Lid over the suction duct and two worm drives of a window cleaning robot; it carries fan and main board. 100,000 a year.

Origin midway between the wheel axes (x = ±74), on the base's joint face; mm. Drives are point-symmetric. Drive frame (u, v): at x = -74, turned 10°.

- Wheel: radius 34.3, top z 4; hub radius 8.4, top 8; the shaft's end in it, 8.5.
- On v = 36.8, z = 0: worm radius 4.5; bearing 9 across, u -23 to -19; motor 27.7 across from u 29.5, under a 2 mm rubber pad. Hold both down against 17 N; air cools the motor.
- Above the joint face there also stand the base's cradle round the bearing, u -24.8 to -17.2, 13 wide, to z 3.5, and the plate on the motor's front, 24 wide, to z 8.8, with screw heads from u 26.2.
- Base's screw bosses (2.9): (-21, 49.2), (16.5, 53), (39.5, 15.6), (44, -37), (-24, -34.5); 3 mm dowel (-31, 33).
- Impeller eye: radius 12.5, from z 3; 2,750 Pa.
- Fan frame: z 17.5, radius 38, at 76, 205, 320°. The wall round the impeller, radius 32.2 to 34.1, stands on the lid.
- Board: z 13, x, y (-47, -19), (-89, -30), (-107, 0), (-83, 34), (-51, 19).
- Pressure tube, 2.8 bore: x, y (-44.5, -28.5).
- Foam seal on the duct's rim: (-39.5, 13.9), arc by (-36.8, 0) to (-53.2, -30.8), (-51, -33), (-41, -33), (-24, -19.5), (39.5, -13.9); point-symmetric.

One ABS moulding does all this, because everything on it rises or sinks along one direction. It is a flat plate 2.2 mm thick on the joint face, with domes over the wheels and half-round hoods over the motors' front ends.

The domes stand 1.2 mm above the wheels' rims. The motor hoods have a radius of 16.2 mm, which leaves about 2.3 mm round the can for cooling air; only a raised pad seat comes closer, to squeeze the rubber on the can. A rib over each worm bearing presses it into its seat by 0.04 mm.

Ten screws hold the plate down. One dowel stands in a round hole and the other in a slot, so a small error in their distance doesn't jam the lid. A groove 1 mm deep round the duct takes the foam.

At the fan's inlet a lip stands inside the impeller's eye with about 0.5 mm of gap all round, which limits the leak back. Three posts carry the fan and five the board, all cored for thread-forming screws.

The model, in FreeCAD:

```python
"""Duct cover. Heights here count from the window pane: the brief's z = 0 is SPLIT_Z, 38."""

import math
import FreeCAD as App
import Part
from FreeCAD import Vector

HALF = 74                       # centre to each disc axis
WALL, RIB = 2, 1.8
DRAFT, PIN_DRAFT = 0.75, 0.55   # ribs, bosses and inner walls; core pins
PILOT_D = 2.3
CLEAR_D = 3.3
BOSS_D = 6
DRIVE_ANGLE = 10                # the motors lie point-symmetric, at this angle to the long axis
SPLIT_Z = 38                    # worm axes, and the joint of base and duct cover
COVER_Z = SPLIT_Z + 2.2
MODULE = 1
TEETH = 66
WORM_D = 7
LEAD_ANGLE = math.degrees(math.asin(MODULE / WORM_D))
WHEEL_D = MODULE * TEETH / math.cos(math.radians(LEAD_ANGLE))
WORM_Y = (WHEEL_D + WORM_D) / 2
WORM_BEARING_X = -23
WORM_TIP = -25.2
SMALL_BEARING = (4, 9, 4)
CRUSH = 0.04
MOTOR_X = 29.5
MOTOR_D = 27.7
PLATE_T = 1.2
POCKET_R = 35.4
DOME_Z = 43.2
HUB_DOME_Z = 47.1
SHAFT_D = 12
HOOD_END = 43
MOTOR_HOOD_R = 16.2
MOTOR_PAD, MOTOR_PAD_X, MOTOR_PAD_Z = (8, 9, 2), 36, SPLIT_Z + MOTOR_D / 2 - 0.4        # squeezed by a fifth, it holds the can in its saddles with 30 N
DOWEL_AT, DOWEL_D, EAR_R = (-31, 33), 3, 4      # the dowel, and the radius of the plate's ears round screws and dowel
DRIVES = [App.Placement(Vector(-HALF, 0, 0), App.Rotation(Vector(0, 0, 1), DRIVE_ANGLE)),
          App.Placement(Vector(HALF, 0, 0), App.Rotation(Vector(0, 0, 1), 180 + DRIVE_ANGLE))]
DUCT_FROM, DUCT_TO = 22, -56            # the duct meets a gear pocket between these angles
DUCT_SIDE = [(-51, -33), (-41, -33), (-24, -19.5)]      # its bay under the pressure sensor
GASKET_IN = 1
GASKET_OUT = 2.2
GROOVE = 1
COVER_SCREWS = [(-21, 49.2), (16.5, 53), (39.5, 15.6), (44, -37), (-24, -34.5)]       # from each disc axis, along and across its motor
INLET_R = 10.5
EYE_R = 12.5
SHROUD_Z = 43.5
HOOD_R, HOOD_WALL, HOOD_TOP, FAN_PCR, FAN_ANGLES = 32.3, 1.7, 55, 38, (76, 205, 320)
MAIN_Z = 51
MAIN_HOLES = [(-47, -19), (-89, -30), (-107, 0), (-83, 34), (-51, 19)]
SENSOR_AT = (-44.5, -28.5)


def polar(r, angle):
    return r * math.cos(math.radians(angle)), r * math.sin(math.radians(angle))


def both(spots):
    """Places that are given from a disc axis, for both drives."""
    return [tuple(place.multVec(Vector(x, y, 0)))[:2] for place in DRIVES for x, y in spots]


def at_drives(shape):
    """Copies of a shape at both drives."""
    return [shape.transformed(place.toMatrix()) for place in DRIVES]


def grown(rect, by):
    return rect[0] - by, rect[1] + by, rect[2] - by, rect[3] + by


def rectangle(rect, z):
    x0, x1, y0, y1 = rect
    return Part.makePolygon([Vector(x0, y0, z), Vector(x1, y0, z), Vector(x1, y1, z), Vector(x0, y1, z), Vector(x0, y0, z)])


def rise(rect, root, tip, taper=DRAFT):
    """A block on the rectangle (x0, x1, y0, y1), from the height root to the height tip; it narrows toward the tip by the draft."""
    inset = abs(tip - root) * math.tan(math.radians(taper))
    return Part.makeLoft([rectangle(rect, root), rectangle(grown(rect, -inset), tip)], True, True)


def pegs(spots, d, root, tip, taper=DRAFT):
    """Round bosses, or the holes of core pins: d across at the tip, and wider toward the root by the draft."""
    height = abs(tip - root)
    wide = d / 2 + height * math.tan(math.radians(taper))
    low, high = (wide, d / 2) if tip > root else (d / 2, wide)
    shapes = []
    for x, y in spots:
        base = Vector(x, y, min(root, tip))
        if taper:
            shapes.append(Part.makeCone(low, high, height, base))
        else:
            shapes.append(Part.makeCylinder(d / 2, height, base))
    return shapes


def pilots(spots, d, mouth, floor):
    """Cored holes for thread-forming screws: d across 4 mm below the mouth."""
    return pegs(spots, d - 2 * (abs(floor - mouth) - 4) * math.tan(math.radians(PIN_DRAFT)), mouth, floor, PIN_DRAFT)


def bore(spots, d, z0, z1):
    return pegs(spots, d, z0, z1, 0)


O = [(0, 0)]


def duct(grow, height):
    """The suction duct: a slanted band from the wall of one gear pocket, under the fan, to the wall of the other."""
    start, middle, end = [Vector(*polar(POCKET_R + RIB, angle)) - Vector(HALF, 0, 0) for angle in (DUCT_FROM, 0, DUCT_TO)]
    edges = []
    for s in (1, -1):
        edges.append(Part.Arc(start * s, middle * s, end * s).toShape())
        edges += Part.makePolygon([end * s, *[Vector(x, y, 0) * s for x, y in DUCT_SIDE], start * -s]).Edges
    face = Part.Face(Part.Wire(edges)).makeOffset2D(grow)
    return face.extrude(Vector(0, 0, height)).translated(Vector(0, 0, SPLIT_Z))


def across_worm(x0, x1, half):
    return x0, x1, WORM_Y - half, WORM_Y + half


PLATE_X = MOTOR_X - PLATE_T
BAY = across_worm(PLATE_X - 5.5, MOTOR_X - 0.3, 10.9)                   # room for the motor's screws
FAN_SCREWS = [polar(FAN_PCR, a) for a in FAN_ANGLES]
FAN_POST_TOP = HOOD_TOP + 0.5
BARB_D = 3
BARB_TOP = 43.6
WHEEL_HUB_R = SHAFT_D / 2 + 2.4


def tunnel(r, x0, x1):
    """A half round over the worm's axis, with sloping ends."""
    cylinder = Part.makeCylinder(r, x1 - x0 + 2)
    cylinder.Placement = App.Placement(Vector(x0 - 1, WORM_Y, SPLIT_Z), App.Rotation(Vector(0, 1, 0), 90))
    return cylinder.common(rise(across_worm(x0, x1, 2 * r), SPLIT_Z, SPLIT_Z + r + 1, 3))


WORM_ROOM = across_worm(WORM_TIP - 1, PLATE_X - 1, 7.2)


def gear_room(by, root, tip):
    """The room of worm and wheel, grown by a wall; the cone's seam lies inside the worm's part."""
    r = POCKET_R + by
    cone = Part.makeCone(r, r - (tip - root) * math.tan(math.radians(3)), tip - root, Vector(0, 0, root))
    return [rise(grown(WORM_ROOM, by), root, tip, 3), cone.rotated(Vector(0, 0, 0), Vector(0, 0, 1), 90)]


def gear_hood():
    """What stands on the cover over one drive, solid."""
    hood = tunnel(MOTOR_HOOD_R + RIB, BAY[0] - WALL - 0.3, HOOD_END)
    hood = hood.cut(Part.makeBox(100, 100, COVER_Z - 0.5 - SPLIT_Z + 1, Vector(0, 0, SPLIT_Z - 1)))
    hub = pegs(O, 2 * (WHEEL_HUB_R + 0.8 + RIB), DOME_Z, HUB_DOME_Z + RIB, 3)
    return hood.multiFuse(gear_room(WALL, COVER_Z - 0.5, DOME_Z + WALL) + hub).removeSplitter()


def gear_vault():
    """The room in that hood. It stands clear of the motor's can, along which the cooling air comes in."""
    length, width, thick = MOTOR_PAD
    vault = tunnel(MOTOR_HOOD_R, BAY[0] - 0.3, HOOD_END + 3)
    vault = vault.cut(rise(across_worm(MOTOR_PAD_X - length / 2 - 0.5, MOTOR_PAD_X + length / 2 + 0.5, width),
                           SPLIT_Z + MOTOR_HOOD_R + 1, MOTOR_PAD_Z + thick))
    hub = pegs(O, 2 * (WHEEL_HUB_R + 0.8), DOME_Z, HUB_DOME_Z, 3)
    vault = vault.multiFuse(gear_room(0, SPLIT_Z, DOME_Z) + hub).removeSplitter()
    return vault.cut(rise(across_worm(WORM_BEARING_X + 1.3, WORM_BEARING_X + SMALL_BEARING[2] - 1.3, 2.5),
                          DOME_Z, SPLIT_Z + SMALL_BEARING[1] / 2 - CRUSH))


def cover_plate():
    side = WORM_Y + MOTOR_HOOD_R + RIB + 0.4
    height = COVER_Z - SPLIT_Z
    half = bore(O, 2 * (POCKET_R + 2.8), SPLIT_Z, COVER_Z)
    for points in (
        [(0, 0), (HOOD_END, 0), (HOOD_END, side), (20, side), (14, 56), (8, 49), (-21, 53), (-29, 47.5), (-36.7, 20), (-36.7, 0)],
        [(0, 0), (-32, -20), (-27, -36.7), (-23, -38.2), (-5, -37)],
        [(0, 0), (20, -20), (22, -38), (44, -40.8), (48, -37), (54, -20)][1:],
    ):
        wire = Part.makePolygon([Vector(x, y, SPLIT_Z) for x, y in points + points[:1]])
        half.append(Part.Face(wire).extrude(Vector(0, 0, height)))
    half += bore(COVER_SCREWS + [DOWEL_AT], 2 * EAR_R, SPLIT_Z, COVER_Z)
    pieces = bore(O, 2 * (HOOD_R + HOOD_WALL + 0.6), SPLIT_Z, COVER_Z) + bore(FAN_SCREWS, 2 * 4.2, SPLIT_Z, COVER_Z)
    for piece in half:
        pieces += at_drives(piece)
    return duct(GASKET_OUT + 1.6, height).multiFuse(pieces).removeSplitter()


def make_duct_cover():
    """A lid over duct and gears, which holds the motors and the worms' bearings down in their seats."""
    round_hole, slot = both([DOWEL_AT])
    cover = cover_plate()
    cover = cover.multiFuse(at_drives(gear_hood())).removeSplitter()
    cover = cover.cut(at_drives(gear_vault()))
    cover = cover.cut(duct(GASKET_OUT + 0.3, GROOVE).cut(duct(-GASKET_IN - 0.2, GROOVE)))
    cover = cover.cut(bore(both(COVER_SCREWS), CLEAR_D + 0.2, SPLIT_Z, COVER_Z))
    # one dowel stands in a round hole, the other in a slot along their line
    cover = cover.cut(bore([round_hole], DOWEL_D + 0.1, SPLIT_Z, COVER_Z))
    r = (DOWEL_D + 0.1) / 2
    angle = math.atan2(slot[1], slot[0])
    along = Vector(math.cos(angle), math.sin(angle), 0)
    across = Vector(-math.sin(angle), math.cos(angle), 0)
    middle = Vector(slot[0], slot[1], SPLIT_Z)
    a, b = middle - along * 0.6, middle + along * 0.6
    outline = Part.Wire([
        Part.LineSegment(a - across * r, b - across * r).toShape(),
        Part.Arc(b - across * r, b + along * r, b + across * r).toShape(),
        Part.LineSegment(b + across * r, a + across * r).toShape(),
        Part.Arc(a + across * r, a - along * r, a - across * r).toShape(),
    ])
    cover = cover.cut(Part.Face(outline).extrude(Vector(0, 0, COVER_Z - SPLIT_Z)))
    # inlet of the fan
    top = SHROUD_Z - 0.5
    cover = cover.fuse(Part.makeCone(EYE_R - 0.45, EYE_R - 0.55, top - COVER_Z, Vector(0, 0, COVER_Z)))
    cover = cover.cut(Part.makeCone(INLET_R + 1.2, INLET_R + 0.1, 1.2, Vector(0, 0, SPLIT_Z)))
    cover = cover.cut(Part.makeCone(INLET_R + 0.1, INLET_R, top - SPLIT_Z - 1.2, Vector(0, 0, SPLIT_Z + 1.2)))
    # posts of the fan and of the main board
    for spots, root, top in ((FAN_SCREWS, COVER_Z, FAN_POST_TOP), (MAIN_HOLES, DOME_Z + WALL - 0.5, MAIN_Z)):
        cover = cover.multiFuse(pegs(spots, BOSS_D, root, top))
        cover = cover.cut(pilots(spots, PILOT_D, top, root + 0.5))
    # spigot of the pressure tube
    cover = cover.multiFuse(pegs([SENSOR_AT], BARB_D, COVER_Z, BARB_TOP, 1))
    cover = cover.cut(bore([SENSOR_AT], 1.2, SPLIT_Z, BARB_TOP))
    return cover.removeSplitter()


result = make_duct_cover()
Part.show(result)
```
